Two of these join a ring round the camera to the tilt pivots, one on each side. One shape must serve both.

Datum: the centre of the ring, x outward along the tilt axis, y up, z forward. The ring's ear is 40 mm high, reaches out to x = 130 and lies between z = -8 and 6. It has 4.5 mm holes at (108, ±14) and (124, 0), with M4 x 20 screws from the rear. Start no nearer than x = 100.

The pivot's flange bolts on at x = 183. It has a 16 mm spigot, 2.5 mm long, and four M4 screws at y = ±15, z = ±10 that reach 6 mm in. The pivots have a 13 mm bore, and through one of them the roll motor's three wires must pass into the bracket and out at its rear.

Loads are 5 N m of tilt torque about x and 70 N along it. Keep it light, since it swings with the camera. 20 a year, outdoors.

The bracket is a channel, open to the rear, and its flanges hold the 40 mm ear in line with 0.1 mm of play. The ear lies flat against the front web, so the tilt torque only pulls on the screws, with about 5000 / 34 = 150 N. The front web is 9 mm thick over the ear, which gives the M4 screws their thread. Beyond the ear it drops to 3 mm to save weight.

An 8 mm end wall takes the pivot's spigot and screws. The spigot's 16 mm hole goes right through it, for the wires. The section is 48 mm high and 30 mm deep, with flanges just under 4 mm. As an open channel under 5 N m it sees about 5000 x 3.95 / 1541 = 13 MPa in torsion, so 6061 is strong enough.

It is symmetrical about y = 0, so the same piece turned half round fits the other side.

The channel is milled from the rear with 4.2 mm corner radii, and the face is drilled from the front. The end holes follow in a jig. Six 10 mm holes take out more weight.

The part in build123d (millimetres):

```python
"""Side bracket."""

from functools import cache
from math import cos, radians, sin, tan
from typing import NamedTuple
from build123d import *

PITCH = {2.5: 0.45, 3: 0.5, 4: 0.7, 5: 0.8, 6: 1}
WALL = 3
STUB_PILOT = 16
STUB_SCREWS = [(x, y) for x in (-10, 10) for y in (-15, 15)]
CRADLE_HALF, BRACKET_START, BRACKET_H, BRACKET_DEPTH, EAR_END, EAR_H = 183, 103, 48, 30, 130, 40
EAR_SCREWS, EAR_HOLES, EAR_HOLE_D, BRACKET_HOLES = [(108, -14), (108, 14), (124, 0)], [(119, -13), (119, 13), (112, 0)], 10, [(168, -13), (168, 13), (164, 0)]
ROLL_FRONT = 6


class Holes(NamedTuple):
    """Like holes that go into a face. kind: drill, flat (flat-bottomed), tap, ream or bore."""

    face: Plane
    points: list
    d: float
    depth: float
    kind: str = "drill"
    blind: bool = False
    fine: float = 0
    sink: float = 0
    point: float = 140

    @property
    def pitch(self):
        return self.fine or PITCH[self.d]

    @property
    def drill_d(self):
        return round(self.d - 0.21, 1) if self.kind == "ream" else round(self.d - (self.pitch if self.kind == "tap" else 0), 2)

    @property
    def drill_depth(self):
        return self.depth + (3 * self.pitch if self.blind and self.kind == "tap" else 0)


DOWN = (Align.CENTER, Align.CENTER, Align.MAX)
CUT, CENTRE = Mode.SUBTRACT, [(0, 0)]


def polar(r, angle):
    return r * cos(radians(angle)), r * sin(radians(angle))


def level(z):
    return Plane.XY.offset(z)


def from_top(z, points, *sizes, **more):
    return Holes(level(z), points, *sizes, **more)


def from_side(angle, distance, points, *sizes, **more):
    """Holes in the upright face that looks toward angle; their points are (to the right, z) as one faces it."""
    return Holes(Plane((*polar(distance, angle), 0), (*polar(1, angle + 90), 0), (*polar(1, angle), 0)), points, *sizes, **more)


def seats(holes, rise=0):
    return [holes.face.location * Pos(x, y, rise) for x, y in holes.points]


def drill(*sets):
    """Cuts holes in the part that is being built."""
    for h in sets:
        with Locations(*seats(h)):
            Cylinder(h.d / 2, h.depth, align=DOWN, mode=CUT)
            if h.sink:
                Cone(h.d / 2 - 0.1, h.sink / 2, (h.sink - h.d) / 2 + 0.1, align=DOWN, mode=CUT)
            if h.drill_depth > h.depth:
                Cylinder(h.drill_d / 2, h.drill_depth, align=DOWN, mode=CUT)
        if h.blind and h.kind in ("drill", "tap", "ream"):
            with Locations(*seats(h, -h.drill_depth)):
                Cone(0, h.drill_d / 2, h.drill_d / 2 / tan(radians(h.point / 2)), align=DOWN, mode=CUT)


def pad(sketch, start, end, mode=Mode.ADD, on=Plane.XY):
    """Extrudes a sketch between two heights over a plane, in the part that is being built."""
    extrude(sketch.moved(on.offset(start).location), amount=end - start, dir=on.z_dir, mode=mode)


def oblong(w, h, r=0, points=CENTRE, turn=0):
    with BuildSketch() as s, Locations(*points):
        RectangleRounded(w, h, r, turn) if r else Rectangle(w, h, turn)
    return s.sketch


BRACKET_END_HOLES = [from_side(0, CRADLE_HALF, [(y, x) for x, y in STUB_SCREWS], 4, 8, "tap"), from_side(0, CRADLE_HALF, CENTRE, STUB_PILOT, 8, "ream")]
BRACKET_FACE_HOLES = [from_top(BRACKET_DEPTH / 2, EAR_SCREWS, 4, BRACKET_DEPTH / 2 - ROLL_FRONT, "tap"), from_top(BRACKET_DEPTH / 2, EAR_HOLES, EAR_HOLE_D, BRACKET_DEPTH / 2 - ROLL_FRONT),
                      from_top(BRACKET_DEPTH / 2, BRACKET_HOLES, EAR_HOLE_D, WALL)]


@cache
def make_side_bracket():
    """A channel, open to the rear. The roll ring's ear lies between its flanges."""
    half, length = BRACKET_DEPTH / 2, CRADLE_HALF - BRACKET_START
    with BuildPart() as part:
        pad(oblong(length, BRACKET_H, 1, [(BRACKET_START + length / 2, 0)]), -half, half)
        pad(oblong(length + 20, EAR_H + 0.1, 4.2, [(BRACKET_START + length / 2 - 18, 0)]), -half, ROLL_FRONT, CUT)
        pad(oblong(CRADLE_HALF - 8 - EAR_END, EAR_H + 0.1, 4.2, [((CRADLE_HALF - 8 + EAR_END) / 2, 0)]), ROLL_FRONT, half - WALL, CUT)
        drill(*BRACKET_END_HOLES, *BRACKET_FACE_HOLES)
    return part.part


result = make_side_bracket()
```
